The two largest joints of a collaborative robot arm have a drive board behind an opening at the rear. This part closes that opening. Heights run along the joint's axis, from the point where the side port's axis crosses it.

- Housing rim: Ø150 seen along the axis. Its plane crosses the axis at 55.5 mm and rises by 16° toward the port.
- The rim carries a foam gasket 3.2 mm wide and 2 mm thick, to be squeezed to 1.35 mm.
- On the port's side, the port's barrel begins 2.5 mm below the rim, and the 6 mm blend at its root runs up to the rim.
- Six hexagonal posts, 5.5 mm across flats and tapped M3, stand on Ø134 at 30°, 90° and so on. They end at 81.5 mm.
- The screws are M3 × 8 with button heads, 5.7 mm across and 1.65 mm high, each on a nylon sealing washer 0.5 mm thick.
- Cables inside rise to 84 mm near the axis.
- IP54. People brush against it and knock it: no sharp edges, no proud screw heads.
- 10,000 a year.

At 10,000 a year a mould pays, and polypropylene takes knocks without cracking. The wall is 3 mm with 2° of draft. The top stands at 90 mm, so its inside at 87 mm clears the cables by 3 mm.

The posts set the height: the cap lands on them when the gasket is at 1.35 mm, so no fitter can crush it. Each M3 head sinks into a well over a 2 mm floor, and its washer seals the hole. The well's floor lies 6.5 mm below the cap's top, but the cap's rounded edge and the rounding of the well's own rim leave it only 0.9 mm deep on its outer side. The low button head still lies 0.3 mm under a straight edge laid across the well; a cylinder head, 3 mm high, would stand proud. Hollows in the wall make room for the posts' corners.

A rounded bead, 1.8 mm proud, shields the gasket from splashes. It reaches 4.4 mm below the gasket's top on the far side, but only 0.8 mm at the port, where the barrel's blend reaches the rim. The lowest 0.6 mm of the gasket is bare there, and keeps water out by its squeeze alone. The upper edge is rounded to 12 mm for the people beside it, and the top is crowned by 1 mm. The rims of the wells and the bead's lower outer edge are rounded to 0.5 mm: left plain, both would be sharp, the wells' outer sides at about 45°. The bead's inner edge lies within 0.6 mm of the housing, where no finger reaches it. The mould parts where the bead's lower rounding begins.

The model, in CadQuery:

```python
"""Large cap."""

import math
import cadquery as cq

RIM_SLANT = 16
RIM_OVER_PORT = 2
CAP_DRAFT, CAP_CROWN, CAP_BEAD, CAP_BEAD_H = 2, 1, 1.8, 2.6
CAP_SKIRT, CAP_SKIRT_PLAY = (0.8, 4.4), 0.4  # the bead reaches so far below the gasket's top: at the port, and opposite it
CAP_WELL_D, CAP_WELL_DEPTH, CAP_WELL_FLOOR, CAP_SCREW_INSET = 6.6, 6.5, 2, 8
CAP_RELIEF_D, CAP_RELIEF_H = 7, 16  # room in the cap's wall for the corners of a standoff
CAP_ROUND = 0.5  # on the rims of the wells, and on the bead's lower outer edge
GASKET_FITTED = 1.35
CLEARANCE = {2.5: 2.9, 3: 3.4, 4: 4.5, 5: 5.5, 6: 6.6, 8: 9}

d = 150
back = 90  # from the port's axis to the top of the cap
cap_edge = 12
cap_angles = (30, 90, 150, 210, 270, 330)
cap_wall = 3

r = d / 2
slope = math.tan(math.radians(RIM_SLANT))
lean = math.tan(math.radians(CAP_DRAFT))
rim = r + RIM_OVER_PORT - r * slope  # above the port's axis
cap_face = rim + GASKET_FITTED / math.cos(math.radians(RIM_SLANT))
cap_foot = rim - (r + 4) * slope
cap_seat = back - CAP_WELL_DEPTH - CAP_WELL_FLOOR


def polar(radius, angle):
    return radius * math.cos(math.radians(angle)), radius * math.sin(math.radians(angle))


def rim_plane(height, slant=math.radians(RIM_SLANT)):
    return cq.Plane(
        origin=(0, 0, height),
        xDir=(math.cos(slant), 0, math.sin(slant)),
        normal=(-math.sin(slant), 0, math.cos(slant)),
    )


cap_posts = [polar(r - CAP_SCREW_INSET, angle) for angle in cap_angles]


def cap_dome(inset):
    """The cap's outside, or its inside; the origin is where the port's axis crosses the joint's."""
    low, top = cap_foot, back - inset
    shoulder = (r - inset - (top - CAP_CROWN - low) * lean, top - CAP_CROWN)
    crown_r = (shoulder[0] ** 2 + CAP_CROWN**2) / (2 * CAP_CROWN)
    half_angle = math.asin(shoulder[0] / crown_r) / 2
    middle = (crown_r * math.sin(half_angle), top - crown_r * (1 - math.cos(half_angle)))
    half = (
        cq.Sketch()
        .segment((0, top), (0, low))
        .segment((0, low), (r - inset, low))
        .segment((r - inset, low), shoulder)
        .arc(shoulder, middle, (0, top))
        .assemble()
        .vertices(cq.selectors.NearestToPointSelector((*shoulder, 0)))
        .fillet(cap_edge - inset)
    )
    return cq.Workplane("XZ").placeSketch(half).revolve(360, (0, 0), (0, 1))


def rim_ellipse(grow):
    """Half axes of an outline on the slanted rim that is round when seen along the axis."""
    return (r + grow) / math.cos(math.radians(RIM_SLANT)), r + grow


def rim_loft(height_1, grow_1, height_2, grow_2):
    return (
        cq.Workplane(rim_plane(height_1))
        .ellipse(*rim_ellipse(grow_1))
        .copyWorkplane(cq.Workplane(rim_plane(height_2)))
        .ellipse(*rim_ellipse(grow_2))
        .loft()
    )


def skirt_plane():
    """The lower edge of the cap."""
    near, far = CAP_SKIRT
    return rim_plane(cap_face - (near + far) / 2, math.atan(slope + (far - near) / d))


def post_cones(z, low_r, high_r, height):
    """A cone at each of the cap's screws, standing on the height z."""
    return (
        cq.Workplane("XY", origin=(0, 0, z))
        .pushPoints(cap_posts)
        .eachpoint(lambda spot: cq.Solid.makeCone(low_r, high_r, height).moved(spot), True)
    )


def cap_skin():
    """The cap's outside: rounded bead, dome, and wells for the screw heads."""
    bead = (
        rim_loft(cap_face - 6, CAP_BEAD + 6 * lean, cap_face + CAP_BEAD_H, CAP_BEAD - CAP_BEAD_H * lean)
        .faces(">Z")
        .edges()
        .fillet(CAP_BEAD - 0.3)
    )
    below = cq.Workplane(skirt_plane()).rect(2 * d, 2 * d).extrude(-d)
    return (
        bead.union(cap_dome(0))
        .cut(below)
        .faces("%PLANE")
        .faces("<Z")
        .edges()
        .fillet(CAP_ROUND)
        .cut(post_cones(cap_seat, CLEARANCE[3] / 2, CLEARANCE[3] / 2 + 0.05, CAP_WELL_FLOOR))
        .cut(post_cones(cap_seat + CAP_WELL_FLOOR, CAP_WELL_D / 2, CAP_WELL_D / 2 + 0.3, CAP_WELL_DEPTH))
        .edges()
        .filter(lambda e: e.geomType() == "BSPLINE" and e.Center().z > cap_seat + CAP_WELL_FLOOR)
        .fillet(CAP_ROUND)  # rims of the wells
    )


def cap_room():
    return (
        rim_loft(cap_face, CAP_SKIRT_PLAY, cap_face - 7, CAP_SKIRT_PLAY + 7 * lean)
        .union(cap_dome(cap_wall))
        .cut(post_cones(cap_seat, CAP_WELL_D / 2 + 2, CAP_WELL_D / 2 + 2.4, CAP_WELL_DEPTH + CAP_WELL_FLOOR))
        .union(post_cones(cap_seat - CAP_RELIEF_H, CAP_RELIEF_D / 2 + 0.3, CAP_RELIEF_D / 2, CAP_RELIEF_H))
    )


result = cap_skin().cut(cap_room())
```
